This housing holds two parallel air cylinders and their rod guides on a feeder track. Sizes are in mm from the front face (X), centreline (Y) and mounting face (Z).

- Rod axes: Y ±9.45, Z 12.0.
- Guide liners: 12.35 square outside, X 0.2 to 22.6, with 5.08 pegs at X 11.4.
- Locking pin, 5 x 6 x 10.7, slides along Y at X 25.5. It needs grease.
- Square rods reach back to X 37.5.
- Rod seals: 9.5 outside, from X 40.5. Snap-in bushings follow; their flanges land at X 48.6 with 2,000 N.
- O-ring pistons, 12.0 bore, run to a cap at X 76.2.
- Air at each cylinder's rear must also reach the other's front, at X 55.3. Pressure 10 bar.
- Cover: 38.7 long, underside at Z 16.8.
- Track: rows at Y ±18.65; #6 screws at X 12.7 and 44.4 to 49.2; 3/32 roll pins at X 25.4.
- Room: 50 wide, 25 high.
- 1,000 a year.

The front needs open square channels and the rear round bores, so no extruded section serves both. I mill the body from 6061-T6 flat bar and hard anodise it, which gives the O-rings a hard bore.

The channels are open at the top, so liners, rods and pin drop in. The pin's slot is 5.1 wide, with a 4.0 grease well in its floor. The glands are bored from the rear, each with a 9.9 groove for the bushing's bead. A 7.2 hole in front lets a drift push seal and bushing out.

Two 2.0 passages run along the centre rib, each 2.0 from its own bore. Cross drillings of 2.2 at X 55.3 join each to the front of the other bore. They lie at Z 6.7 and 16.8, so the circuits stay apart.

The rear mounting holes are slots for the range of screw positions. They leave 1.2 of wall beside the bore, where 10 bar causes only 1 × 6 / 1.2 = 5 MPa.

The part in build123d (millimetres):

```python
"""Body."""

from math import acos, asin, cos, degrees, hypot, radians, sin, tan
from build123d import *

LENGTH, WIDTH, HEIGHT = 76.2, 45.2, 22.2
EDGE = 0.2  # break on outside edges and hole mouths
LEAD = 0.3  # lead-in on pockets, spigots and shaft ends
SIDES = (1, -1)  # rod A, rod B
UNC_4_40 = (2.845, 0.635, 2.2)
TAP_ROOM = 1.3  # drilled depth under a blind thread
POINT = 140  # drill point
ROD_PITCH, AXIS_Z = 18.9, 12.0
ROW_PITCH = 37.3
MOUNT_X, MOUNT_D = 12.7, 4.0
DOWEL_X, DOWEL_D = 25.4, 2.4
SLOT_X, SLOT_TRAVEL = 46.8, 4.8
STEP_X = 38.9
COVER_T = 5.4
DECK = HEIGHT - COVER_T
COVER_SCREW_X = (3.7, 35.0)
COVER_THREAD = 8.8
SHANK = 9.2
LINER_X, LINER_L, LINER_T = 0.2, 22.4, 1.5
GUIDE_PLAY = 0.15  # 0.11 once rod and channel are coated, with room for the liners to grow when hot
PEG_HOLE = 5.0
PEG_DEPTH = 2.7
CHANNEL_R = 3.5
CHANNEL_LEAD_L = 33.0
LEAD_R = 0.5
GUIDE = SHANK + GUIDE_PLAY
CHANNEL = GUIDE + 2 * LINER_T
PEG_X, CHANNEL_FLOOR = LINER_X + LINER_L / 2, AXIS_Z - CHANNEL / 2
PIN_X = 25.5
PIN_W = 5.0
PIN_H = 6.0
PIN_PLAY = 0.1
WELL_D, WELL_DEPTH = 4.0, 3.0  # grease well under the pin
PIN_SLOT, PIN_FLOOR = PIN_W + PIN_PLAY, AXIS_Z - (PIN_H + PIN_PLAY) / 2
BORE, BORE_X = 12.0, 48.6
GLAND_D, GLAND_X = 9.5, 40.5
ROD_HOLE = 7.2  # passes a 7 mm drift, which pushes the bushing out from the front for a seal change
SEAL_LEAD, GLAND_LEAD, SEAL_ANGLE = 0.6, 0.3, 30  # lead-ins for the seals
CUP_L = 3.2
CUP_ROOM = 0.4
BUSH_X = GLAND_X + CUP_L + CUP_ROOM
CATCH_D, CATCH_AT, CATCH_W = 9.9, 0.5, 1.3  # groove in the gland for that bead, from the bushing's nose
PORT_Z = HEIGHT / 2
PLUG_X, PLUG_Z = 55.3, 6.7
CROSS_Z = {1: PLUG_Z, -1: 16.8}  # by the side that the drill enters
CROSS_D, PASSAGE_D, PASSAGE_PAST = 2.2, 2.0, 0.8
PASSAGE_AT = 9.0  # from the axis of the cylinder that feeds it
BALL_SEAT_D, BALL_SEAT = 2.36, 1.65  # reamed press seat, 0.045 tight once anodised
CAP_SCREW_PITCH, CAP_THREAD = 11.8, 7.9
CAP_PEG_PITCH = 40.0
CAP_PEG_HOLE = 2.4
CAP_PEG_DEPTH = 2.5
GASKET_R, GASKET_TIP_R = 8.1, 3.1  # its seat
GASKET_SEAT = 1.6
RIVET_X, RIVET_PITCH = 65.1, 32.8
RIVET_PILOT = 2.2
RIVET_DEPTH = 3.4
ROD_Y = [side * ROD_PITCH / 2 for side in SIDES]
ROW_Y = [side * ROW_PITCH / 2 for side in SIDES]
COVER_SCREWS = [(x, y) for x in COVER_SCREW_X for y in ROW_Y]
CAP_SCREWS = [(y, PORT_Z + side * CAP_SCREW_PITCH / 2) for y in ROW_Y for side in SIDES]
CAP_PEGS = [(side * CAP_PEG_PITCH / 2, PORT_Z) for side in SIDES]
RIVETS = [(RIVET_X, side * RIVET_PITCH / 2) for side in SIDES]
BORES = [(y, AXIS_Z) for y in ROD_Y]
FEED_ANGLE = {side: 90 + side * (90 - degrees(asin((CROSS_Z[-side] - AXIS_Z) / PASSAGE_AT))) for side in SIDES}  # from each bore toward its passage
FEEDS = {side: Pos(bore) * Rot(0, 0, FEED_ANGLE[side]) for side, bore in zip(SIDES, BORES)}
PASSAGES = {side: tuple((feed * Pos(PASSAGE_AT, 0)).position)[:2] for side, feed in FEEDS.items()}
SEAL_FLARE, GLAND_FLARE = (lead * tan(radians(SEAL_ANGLE)) for lead in (SEAL_LEAD, GLAND_LEAD))


def point_length(d):
    return d / 2 / tan(radians(POINT / 2))


def turned(outline):
    """A solid of revolution about Z from (radius, z) corners."""
    with BuildPart(mode=Mode.PRIVATE) as solid:
        with BuildSketch(Plane.XZ):
            Polygon(*outline, align=None)
        revolve(axis=Axis.Z)
    return solid.part


def drilled(d, depth, mouth=EDGE):
    """The room of a blind hole with a chamfered mouth, down from z = 0."""
    return turned([(0, 0), (0, -depth - point_length(d)), (d / 2, -depth), (d / 2, -mouth), (d / 2 + mouth, 0)])


def bored(d, depth, mouth):
    """The same with a flat floor."""
    return turned([(0, 0), (0, -depth), (d / 2, -depth), (d / 2, -mouth), (d / 2 + mouth, 0)])


def tapped(thread, depth, mouth=EDGE):
    """The room of a blind tapped hole, down from z = 0."""
    d, _, core = thread
    floor = depth + TAP_ROOM
    return turned([(0, 0), (0, -floor - point_length(core)), (core / 2, -floor), (core / 2, -depth), (d / 2, -depth), (d / 2, -mouth), (d / 2 + mouth, 0)])


def through(d, length):
    """The room of a through hole with both mouths chamfered, down from z = 0."""
    return turned([(0, 0), (0, -length), (d / 2 + EDGE, -length), (d / 2, EDGE - length), (d / 2, -EDGE), (d / 2 + EDGE, 0)])


def drop(inset):
    """The outline of a gasket seat, drawn in by inset: round the bore at the origin and the passage on +X."""
    big, tip = GASKET_R - inset, GASKET_TIP_R - inset
    angle = acos((big - tip) / PASSAGE_AT)
    with BuildSketch(mode=Mode.PRIVATE) as outline:
        with BuildLine():
            upper, lower = (Line((big * cos(angle), side * big * sin(angle)), (PASSAGE_AT + tip * cos(angle), side * tip * sin(angle))) for side in SIDES)
            ThreePointArc(upper @ 0, (-big, 0), lower @ 0)
            ThreePointArc(upper @ 1, (PASSAGE_AT + tip, 0), lower @ 1)
        make_face()
    return outline.sketch


def lead_in(length, width):
    """The room of the chamfer round an opening of that size, down from z = 0."""
    with BuildPart(mode=Mode.PRIVATE) as room:
        with BuildSketch():
            RectangleRounded(length + 2 * LEAD, width + 2 * LEAD, LEAD_R + LEAD)
        with BuildSketch(Plane.XY.offset(-LEAD)):
            RectangleRounded(length, width, LEAD_R)
        loft()
    return room.part


def mouths(part, z):
    """The edges of all openings in the face at height z."""
    faces = part.faces().filter_by(Axis.Z).filter_by_position(Axis.Z, z - 1e-3, z + 1e-3)
    return [edge for face in faces for wire in face.inner_wires() for edge in wire.edges()]


deck, top, rear = Plane.XY.offset(DECK), Plane.XY.offset(HEIGHT), Plane.YZ.offset(LENGTH)
gland, bore, seat = GLAND_D / 2, BORE / 2, LENGTH - GASKET_SEAT
catch = BUSH_X + CATCH_AT
cylinder = turned([(0, LENGTH), (0, STEP_X - 1), (ROD_HOLE / 2, STEP_X - 1), (ROD_HOLE / 2, GLAND_X), (gland, GLAND_X),
                   (gland, catch), (CATCH_D / 2, catch), (CATCH_D / 2, catch + CATCH_W), (gland, catch + CATCH_W),
                   (gland, BORE_X - GLAND_LEAD), (gland + GLAND_FLARE, BORE_X), (bore, BORE_X),
                   (bore, seat - SEAL_LEAD), (bore + SEAL_FLARE, seat), (bore + SEAL_FLARE, LENGTH)])
with BuildPart() as body:
    # Block with the step for the cover
    with BuildSketch(Plane.XZ) as flank:
        Polygon((0, 0), (LENGTH, 0), (LENGTH, HEIGHT), (STEP_X, HEIGHT), (STEP_X, DECK), (0, DECK), align=None)
        chamfer([v for v in flank.vertices() if hypot(v.X - STEP_X, v.Y - DECK) > EDGE], EDGE)
    extrude(amount=WIDTH / 2, both=True)
    chamfer([e for face in body.faces().filter_by(Axis.Y) for e in face.edges()], EDGE)
    # Rod channels, with the holes for the liners' pegs
    with BuildSketch(deck):
        with Locations([(0, y) for y in ROD_Y]):
            RectangleRounded(2 * STEP_X, CHANNEL, CHANNEL_R)
    extrude(amount=CHANNEL_FLOOR - DECK, mode=Mode.SUBTRACT)
    with Locations([(0, y, DECK) for y in ROD_Y]):
        add(lead_in(2 * CHANNEL_LEAD_L, CHANNEL), mode=Mode.SUBTRACT)
    with Locations([(PEG_X, y, CHANNEL_FLOOR) for y in ROD_Y]):
        add(bored(PEG_HOLE, PEG_DEPTH, LEAD), mode=Mode.SUBTRACT)
    # Slot of the interlock pin, with its grease well
    with BuildSketch(deck):
        with Locations((PIN_X, 0)):
            Rectangle(PIN_SLOT, ROD_PITCH)
    extrude(amount=PIN_FLOOR - DECK, mode=Mode.SUBTRACT)
    with Locations((PIN_X, 0, DECK)):
        add(lead_in(PIN_SLOT, ROD_PITCH), mode=Mode.SUBTRACT)
    with Locations((PIN_X, 0, PIN_FLOOR)):
        Hole(WELL_D / 2, WELL_DEPTH)
    # Mounting slots and holes
    with BuildSketch():
        with Locations([(SLOT_X, y) for y in ROW_Y]):
            SlotCenterToCenter(SLOT_TRAVEL, MOUNT_D)
    extrude(amount=HEIGHT, mode=Mode.SUBTRACT)
    chamfer(mouths(body, 0) + mouths(body, HEIGHT), EDGE)
    for x, d in ((MOUNT_X, MOUNT_D), (DOWEL_X, DOWEL_D)):
        with Locations([deck * Pos(x, y) for y in ROW_Y]):
            add(through(d, DECK), mode=Mode.SUBTRACT)
    # Cover screws and nameplate
    with Locations([deck * Pos(at) for at in COVER_SCREWS]):
        add(tapped(UNC_4_40, COVER_THREAD), mode=Mode.SUBTRACT)
    with Locations([top * Pos(at) for at in RIVETS]):
        add(drilled(RIVET_PILOT, RIVET_DEPTH), mode=Mode.SUBTRACT)
    # Gasket seats, cylinders, and the holes for the cap's screws and pegs
    with BuildSketch(rear):
        with Locations(*FEEDS.values()):
            add(drop(0))
    extrude(amount=-GASKET_SEAT, mode=Mode.SUBTRACT)
    with Locations([Plane.YZ * Pos(at) for at in BORES]):
        add(cylinder, mode=Mode.SUBTRACT)
    with Locations([rear * Pos(at) for at in CAP_SCREWS]):
        add(tapped(UNC_4_40, CAP_THREAD), mode=Mode.SUBTRACT)
    with Locations([rear * Pos(at) for at in CAP_PEGS]):
        add(drilled(CAP_PEG_HOLE, CAP_PEG_DEPTH, LEAD), mode=Mode.SUBTRACT)
    # Air passages along the centre rib, and the cross drillings with their plug seats
    for side, z in CROSS_Z.items():
        with Locations(rear * Pos(*PASSAGES[-side], -GASKET_SEAT)):
            add(drilled(PASSAGE_D, LENGTH - GASKET_SEAT - PLUG_X + PASSAGE_PAST), mode=Mode.SUBTRACT)
        with Locations(Plane((PLUG_X, side * WIDTH / 2, z), z_dir=(0, side, 0))):
            add(drilled(CROSS_D, WIDTH / 2 - side * PASSAGES[-side][0]), mode=Mode.SUBTRACT)
            add(bored(BALL_SEAT_D, BALL_SEAT, LEAD), mode=Mode.SUBTRACT)

result = body.part
```
